Lower half of the housing round a spraying drone's electronics. Datum: machine centre at the height of the arm axes; nose toward −y.

- Meets the upper cover at z = 0, through sponge tape squeezed to 1.3 mm, on the outline (±63, −140), (±131, −72), (±120, −57), (±120, 63), (±138, 88), (±53, 173).
- Hangs from a plate with its underside at z = −23; M3 threads above (±71, −114), (±112, 0), (±69, 143).
- Four arms leave diagonally at z = 0, in 43 mm round seals.
- Legs need 20 x 27 mm openings at (±106.2, ±57).
- Lead seals, 6 mm thick, need bores of 20 mm at (0, 140) and 28 mm at (76, 0).
- Nose housing: screws at x = ±22, z = −10; 8 mm lead hole at z = −7.
- Tail vent cover: pegs at x = ±30, 8 mm breather between, z = −19.
- Compass tray: screws at (±38, 150).
- Stay above z = −60.
- Sun, spray, daily hosing; 500 a year.

Six screw posts, two lead collars and a rim that must match another cover favour injection moulding, even at 500 a year; a thermoformed tray would need the posts and collars bonded in. ASA stands the sun.

The wall is 2 mm with 2 degrees of draft. The floor lies at z = −45 in the middle and rises at 18 degrees toward the sides. Parting at z = 0 cuts the arm openings in half, so they need no slides.

Each post rises to the plate at z = −23. A 6.4 mm well from below takes the screw's head and leaves 2 mm under the plate for it to clamp. The lead collars rise to z = −27, which gives the 6 mm seals a full bore to press against. The leg openings are formed in the direction of pull.

The holes in the nose and tail walls lie across the pull. They are drilled in a jig, with the tray's two screw holes, which saves moving cores.

The part in CadQuery (millimetres):

```python
"""Lower shell."""

import math
import cadquery as cq

SIDES = (1, -1)
CLEAR = {3: 3.4, 4: 4.5, 5: 5.5}
DRAFT = 2  # degrees, on the shell's walls
ARM_ANGLES = (-45, 45, 135, 225)
SHELL_PLAN = [(63, -140), (131, -72), (120, -57), (120, 63), (138, 88), (53, 173)]
SHELL_WALL, SHELL_CORNER, SHELL_EDGE = 2, 6, 4
NOSE_Y, TAIL_Y = SHELL_PLAN[0][1], SHELL_PLAN[-1][1]
KEEL_Z, KEEL_HALF, CHINE_SLOPE = -45, 62, 18
POSTS = [(s * x, y) for x, y in ((71, -114), (112, 0), (69, 143)) for s in SIDES]
COLLAR_D = 43
NOSE_Z = -4
NOSE_SCREW = (22, -6)
GRILLE_Z = -19
GRILLE_PEG = 30
HATCH_SCREW = (38, 150)
FLOOR_PORTS, PORT_BORES, PORT_TOP = [(0, 140), (76, 0)], (20, 28), -27  # pump and sensor leads, battery leads
NOSE_PORT = (0, -3)
SHELL_PORT_D = 8
LEG_PORT = (106.2, 20, 27)
PLATE_T, PLATE_GAP = 2, 42
LEG_Y = 57


def sin(angle):
    return math.sin(math.radians(angle))


def cos(angle):
    return math.cos(math.radians(angle))


def tan(angle):
    return math.tan(math.radians(angle))


def drill(place, spots, d, depth=3):
    """Drilled holes that go into the wall from its outer face."""
    return cq.Workplane(place).workplane(offset=0.2).pushPoints(spots).circle(d / 2).extrude(-depth - 0.2)


def boss(spots, z0, z1, d, draft=1):
    """Drafted posts that are d across at z1 and widen toward z0."""
    height = z1 - z0
    return (
        cq.Workplane("XY", origin=(0, 0, z0))
        .pushPoints(spots)
        .circle(d / 2 + height * tan(draft))
        .extrude(height, taper=draft)
    )


def both_sides(half):
    return [*half, *[(-x, y) for x, y in reversed(half)]]


LEG_SIDES = [(side, y) for side in SIDES for y in (-LEG_Y, LEG_Y)]
# on the lower shell's outer faces; z looks outward
NOSE = cq.Plane((0, NOSE_Y, 0), (1, 0, 0), (0, -cos(DRAFT), -sin(DRAFT)))
GRILLE = cq.Plane((0, TAIL_Y, 0), (-1, 0, 0), (0, cos(DRAFT), -sin(DRAFT)))
KEEL = cq.Plane((0, 0, KEEL_Z), (-1, 0, 0), (0, 0, -1))


def shell_plan(inset):
    wire = cq.Wire.makePolygon([cq.Vector(x, y, 0) for x, y in both_sides(SHELL_PLAN)], close=True)
    if inset:
        wire = wire.offset2D(-inset, "intersection")[0]
    plan = cq.Face.makeFromWires(wire)
    plan = plan.fillet2D(SHELL_CORNER - inset, [v for v in plan.Vertices() if abs(v.Y) > 66])
    return plan.fillet2D(SHELL_CORNER + inset, [v for v in plan.Vertices() if abs(v.Y) < 64])


def hull_body(inset):
    section = (
        cq.Workplane("XZ", origin=(0, 200, 0))
        .polyline(both_sides([(KEEL_HALF, KEEL_Z), (KEEL_HALF + 100, KEEL_Z + 100 * tan(CHINE_SLOPE)), (KEEL_HALF + 100, 10)]))
        .close()
    )
    if inset:
        section = section.offset2D(-inset)
    section = section.extrude(400).edges("|Y").edges("<Z").fillet(30 - inset)
    body = cq.Workplane(obj=shell_plan(inset)).extrude(KEEL_Z - 2, taper=DRAFT).intersect(section)

    belly = [face for face in body.faces().vals() if face.normalAt().z < -0.5]
    edges = [edge for face in belly for edge in face.Edges()]
    rim = [edge for edge in edges if sum(edge.isSame(other) for other in edges) == 1]
    return body.newObject(rim).fillet(SHELL_EDGE - inset)


under = -PLATE_GAP / 2 - PLATE_T

bosses = boss(POSTS, KEEL_Z, under, 10.6)
for spot, bore in zip(FLOOR_PORTS, PORT_BORES):
    bosses = bosses.union(boss([spot], KEEL_Z, PORT_TOP, bore + 3, 0.6))
bosses = bosses.intersect(hull_body(SHELL_WALL / 2))

hull = hull_body(0).cut(hull_body(SHELL_WALL)).union(bosses)

# What the pins in the lower half of the mould form: screw wells, and ports for the leads.
hull = hull.cut(boss(POSTS, -50, under - 2, 6.4)).cut(boss(POSTS, -30, under, CLEAR[3], 0.5))
for spot, bore in zip(FLOOR_PORTS, PORT_BORES):
    hull = hull.cut(boss([spot], -50, PORT_TOP, bore - 0.1, 0.6))

leg_port = (
    cq.Workplane("XY", origin=(0, 0, 0.5 + under))
    .placeSketch(cq.Sketch().rect(*LEG_PORT[1:]).vertices().fillet(5.5))
    .extrude(-25, taper=-DRAFT)
)
for side, y in LEG_SIDES:
    hull = hull.cut(leg_port.translate((side * LEG_PORT[0], y, 0)))

arm_bore = cq.Workplane("YZ", origin=(125, 0, 0)).circle(COLLAR_D / 2).extrude(50)
for angle in ARM_ANGLES:
    hull = hull.cut(arm_bore.rotate((0, 0, 0), (0, 0, 1), angle))

HULL_HOLES = [
    drill(NOSE, [(side * NOSE_SCREW[0], NOSE_Z + NOSE_SCREW[1]) for side in SIDES], 3.2),
    drill(NOSE, [(NOSE_PORT[0], NOSE_Z + NOSE_PORT[1])], SHELL_PORT_D),
    drill(GRILLE, [(side * GRILLE_PEG, GRILLE_Z) for side in SIDES], 3.2),
    drill(GRILLE, [(0, GRILLE_Z)], SHELL_PORT_D),
    drill(KEEL, [(side * HATCH_SCREW[0], HATCH_SCREW[1]) for side in SIDES], 3.2),
]
for holes in HULL_HOLES:
    hull = hull.cut(holes)

result = hull
```
